The reset yoke of a five-drum counter carries the pinions, frees them, then zeroes the drums. Datum: its pivot line, y sideways, z up; x lengthwise, in mm.

- Two housing walls, 2.2 thick, inner faces x −118.3 and −61, with Ø4.4 pivot seats.
- Pinion shaft Ø2 at y −8, z 0. Pinions leave five gaps 3.3 wide for its supports, the first x −70.2 to −66.9, pitch 11.2.
- Drum axis y −8, z 12.6. Heart cams at x −62, −73.9, −85.1, −96.3 and −107.5, in slots 2 wide; each must be pressed until a finger seats in its cleft, whose bottom is 1.9 from the axis.
- Button stem Ø3.2 at x −127, y −8, z 7.7, travel 5.25 down.
- Return spring, bore Ø5.5, at x −124.6, y −7.5, top z 2.9: 3.9 N, 6 N pressed.
- Housing ribs at x −73.9 and −107.5 stop it at y 8.5, z 12.
- Damp, 0 to 40 °C; 100,000 yearly.

One moulding in PA6-GF30 does it all: a stiff bar with five fingers, five arms and a lever. The parting follows fingers and arms, and side pins form the shaft's holes.

A swing of 35 degrees uses the button's 5.25 mm. It lowers the pinions clear of the drums before the fingers, 15 mm long, reach the bottoms of the hearts. The fingers are 1.1 mm thick, which leaves 0.45 on either side in their slots. Their noses are rounded to 0.6 mm to slide on the cams, and seat with the centre of the rounding 2.6 mm from the drums' axis.

The arms are 3 mm thick, so each pinion between two arms has 0.15 mm at either end. Their holes are 2.05 mm.

Nylon swells in the damp: 0.2% over 57 mm is 0.11 mm. Round 6 mm shoulders therefore stand 0.25 mm off each wall, and the bar's square ends 0.5, so that only the shoulders can touch. The lever's rounded heel rocks on the spring, and a ball-shaped pip keeps the spring centred.

The part in CadQuery (millimetres):

```python
"""Yoke. Along x, about its pivot: a bar with five fingers, five arms that keep each pinion in its place, and the button's lever."""

from math import acos, atan2, cos, degrees, hypot, log, pi, radians, sin
import cadquery as cq

TYRE_R = 79.6
SEAM = 71.6
WALL_L = -118.3
WALL_R = -61
CROSS_T = 2.2
PLAY = 0.2
AXLE_GEAR, INPUT_GEAR = (24, 0.75, -0.25, 1.35), (12, 0.75, 0.25, 1.5)
CARRY_GEAR, DRUM_GEAR = (8, 0.9, 0.35, 1.5), (20, 0.9, -0.35, 1.15)
AXLE_AT = (0, TYRE_R - SEAM)
PINION_AT = (0, AXLE_AT[1] - AXLE_GEAR[1] * (AXLE_GEAR[0] + INPUT_GEAR[0]) / 2)
DRUM_AT = (0, PINION_AT[1] + DRUM_GEAR[1] * (DRUM_GEAR[0] + CARRY_GEAR[0]) / 2)
DRUMS = 5
PITCH = 11.2
CARRY = 0.3
FACE = 3.6
HEART = 9.5
WIDER = 0.7
SIDE = 0.6  # beside the pinions' teeth: drums and yoke float 0.2 each way, and each pinion 0.15 between its arms
DRUM_GAP = 0.3  # from the row of drums to each wall, whose draft takes a third of it
DRUM_X = [WALL_L + DRUM_GAP + PITCH * k for k in reversed(range(DRUMS))]  # tenths first
SHAFT_D = 2
ARM_HOLE = 2.05
HEART_MIN, HEART_MAX, FINGER_R = 1.9, 7.6, 0.6
PIVOT, JOURNAL_D, BAR_T, BAR_BACK, BAR_LEAN = (8, PINION_AT[1]), 4.2, 3.6, 4.5, 38
SHOULDER_D, SHOULDER_T, SHOULDER_GAP, BAR_GAP = 6, 1.5, 0.25, 0.5  # gaps to each wall: the yoke swells in the damp, and the housing shrinks more in the cold
FINGER_L, FINGER_T, FINGER_BACK, ARM_T, ARM_W, SWING = 15, 1.1, (8.5, 12), 3, 4.4, 35
FINGER_X = [x + (HEART + PITCH + CARRY) / 2 + (0 if k else WIDER) for k, x in enumerate(DRUM_X)]
ARM_FROM = FACE - SIDE + 0.15
LEVER_W, RIDGE, HEEL, RIDGE_R, PIP, PIP_R = 7.4, (-7.3, 5.9), (-7.3, 4.7), 1.8, (-7.3, 3.8), 2.4
SPRING_AT = (-124.6, 0.5)
JOURNAL_FROM = SPRING_AT[0] + LEVER_W / 2 - 0.1


def polar(r, angle, about=(0, 0)):
    return about[0] + r * cos(radians(angle)), about[1] + r * sin(radians(angle))


SPIRAL = log((2 * HEART_MAX + SHAFT_D + PLAY) / (2 * HEART_MIN + SHAFT_D + PLAY)) / pi  # 0.34, the friction that a heart still turns against
NOTCH = HEART_MIN + FINGER_R * hypot(1, SPIRAL * (1 + (SHAFT_D + PLAY) / 2 / HEART_MIN))
PIVOT_GAP, PIVOT_AIM = hypot(PIVOT[0], DRUM_AT[1] - PIVOT[1]), degrees(atan2(DRUM_AT[1] - PIVOT[1], -PIVOT[0]))
FINGER_AIM = PIVOT_AIM - degrees(acos((PIVOT_GAP**2 + FINGER_L**2 - NOTCH**2) / (2 * PIVOT_GAP * FINGER_L)))


def rib(width, root, tip, angle=0.5):
    """A rib that stands on z = root and narrows toward z = tip, then leans with the bar."""
    upright = cq.Workplane("XY", origin=(0, 0, root)).rect(width, 40).extrude(tip - root, taper=angle)
    return upright.rotate((0, 0, 0), (1, 0, 0), BAR_LEAN)


def along_x(d, x0, x1):
    return cq.Workplane("YZ", origin=(x0, 0, 0)).circle(d / 2).extrude(x1 - x0)


pinion, down = (-PIVOT[0], 0), BAR_LEAN - 90
nose = polar(-FINGER_R / sin(radians(45)), down + 46, polar(FINGER_L, FINGER_AIM - SWING))
finger = (
    cq.Workplane("YZ", origin=(-FINGER_T, 0, 0))
    .polyline([(0, 0), polar(BAR_BACK + 1.5, BAR_LEAN), FINGER_BACK, polar(2, down + 91, nose), nose, polar(4.5, down + 1, nose)])
    .close()
    .extrude(2 * FINGER_T)
    .edges(cq.selectors.NearestToPointSelector((0, *nose)))
    .fillet(FINGER_R)
    .intersect(rib(FINGER_T, -1, 15))
)

# its heel rocks on the spring's end, and the pip keeps it there
sole, knee = HEEL[1] - RIDGE_R, -3.9
lever_side = (
    cq.Sketch()
    .polygon([
        (HEEL[0], sole), (knee, sole), (0.2, -2.2), (2.3, -0.6), (1.4, 2.6), (-2.5, 4.5),
        polar(RIDGE_R - 0.05, 45, RIDGE), HEEL, (HEEL[0], sole),
    ])
    .push([(HEEL[0], (HEEL[1] + RIDGE[1]) / 2)])
    .slot(RIDGE[1] - HEEL[1], 2 * RIDGE_R, 90)
    .reset()
    .clean()
)
lever = (
    cq.Workplane("YZ", origin=(-LEVER_W, 0, 0))
    .placeSketch(lever_side)
    .extrude(2 * LEVER_W)
    .intersect(rib(LEVER_W, -2.5, 15))
    .union(cq.Workplane("XY", origin=(0, *PIP)).sphere(PIP_R))
)

arm = (
    cq.Workplane("YZ", origin=(ARM_FROM, 0, 0))
    .pushPoints([(pinion[0] / 2, 0)])
    .slot2D(PIVOT[0] + ARM_W, ARM_W)
    .pushPoints([pinion])
    .circle(ARM_HOLE / 2)
    .extrude(ARM_T)
)

yoke = (
    cq.Workplane("YZ", origin=(WALL_L + BAR_GAP, 0, 0))
    .pushPoints([polar(BAR_BACK / 2, BAR_LEAN)])
    .slot2D(BAR_BACK + BAR_T, BAR_T, BAR_LEAN)
    .extrude(WALL_R - WALL_L - 2 * BAR_GAP)
    .union(along_x(JOURNAL_D, JOURNAL_FROM, WALL_R + CROSS_T))
)
for x in (WALL_L + SHOULDER_GAP, WALL_R - SHOULDER_GAP - SHOULDER_T):  # round, so they keep the bar off the walls and pass no edge
    yoke = yoke.union(along_x(SHOULDER_D, x, x + SHOULDER_T))
for x in FINGER_X:
    yoke = yoke.union(finger.translate((x, 0, 0)))
for x in DRUM_X:
    yoke = yoke.union(arm.translate((x, 0, 0)))

result = yoke.union(lever.translate((SPRING_AT[0], 0, 0)))
```
